Each of four dry gases crosses a cabinet from a filter at the rear to a hand valve at the front. One pipe shape is to serve all four channels, 240 pieces a year.

- Datum: the mouth of the filter's compression fitting, which faces forward.
- The hand valve's mouth faces it from 469 mm further forward, 28 mm higher and in the same upright plane.
- Both are compression fittings for 1/4 inch (6.35 mm) tube, with sockets 8 mm deep. A tightened nut stands out 7.4 mm. The nut is 12.7 mm long and must slide back along the tube.
- The pipe goes into the hand valve first; the filter is then pushed onto its other end from the rear.
- From 48 to 156 mm forward, the stand of a tank leaves 18 mm of height above the datum's axis.
- The shelf lies 23.5 mm below that axis.
- Gas at 3 bar, up to 500 sccm. The inside must stay clean and free of rust.

The two mouths face each other but differ by 28 mm in height, so the tube needs one offset. It stays level under the tank's stand, with about 15 mm above it, and rises only near the front.

Two 45° bends in one plane make the offset. They are bent to a 15 mm radius, 2.4 times the tube's diameter. After the second bend some 37 mm of straight tube remains before the valve's mouth, so the 12.7 mm nut can slide back clear of the joint. Each end runs on 8 mm to the floor of its socket.

The tube is 316L, 6.35 x 0.9 mm, which suits dry process gas and the compression joints. Pressure hardly matters: 0.3 MPa x 4.55 / (2 x 0.9) is below 1 MPa in the wall.

It is cut to about 495 mm, bent and passivated. With no welds or joints between its ends, it can leak only at the two fittings.

The model, in FreeCAD:

```python
"""Inlet line."""

import FreeCAD as App
import Part
from FreeCAD import Vector
from math import sin, tan

KNOB_Z = 468
VALVE_RAIL_Y = -392
REAR_Y = 190
INLET_Z = 440
LINE_D, LINE_WALL, LINE_R = 6.35, 0.9, 15
PORT_DEPTH = 8
BULKHEAD_IN = -22
INLINE_L = 52
JOG_Y = -310
NEEDLE_PORT = -39

BULKHEAD_Y = REAR_Y + BULKHEAD_IN
NEEDLE_Y = VALVE_RAIL_Y - NEEDLE_PORT

ROUTE = [(0, BULKHEAD_Y - INLINE_L, INLET_Z), (0, JOG_Y + KNOB_Z - INLET_Z, INLET_Z), (0, JOG_Y, KNOB_Z), (0, NEEDLE_Y, KNOB_Z)]


def line_points(route):
    """Corners of a line about its first mouth. Each end is carried on to the floor of its socket."""
    p = [Vector(*q) - Vector(*route[0]) for q in route]
    first = p[0] + (p[0] - p[1]).normalize() * PORT_DEPTH
    last = p[-1] + (p[-1] - p[-2]).normalize() * PORT_DEPTH
    return [first, *p[1:-1], last]


points = line_points(ROUTE)
radius = LINE_R
d = LINE_D
wall = LINE_WALL

# Centre line with rounded corners
edges = []
start = points[0]
for before, corner, after in zip(points, points[1:], points[2:]):
    u = (before - corner).normalize()
    v = (after - corner).normalize()
    half = u.getAngle(v) / 2
    bend_start = corner + u * (radius / tan(half))
    bend_mid = corner + (u + v).normalize() * (radius / sin(half) - radius)
    bend_end = corner + v * (radius / tan(half))
    edges.append(Part.LineSegment(start, bend_start).toShape())
    edges.append(Part.Arc(bend_start, bend_mid, bend_end).toShape())
    start = bend_end
edges.append(Part.LineSegment(start, points[-1]).toShape())
path = Part.Wire(edges)


def rod(r):
    profile = Part.Wire(Part.makeCircle(r, points[0], points[1] - points[0]))
    return path.makePipeShell([profile], True, False)


tube = rod(d / 2).cut(rod(d / 2 - wall))

result = tube
Part.show(result)
```
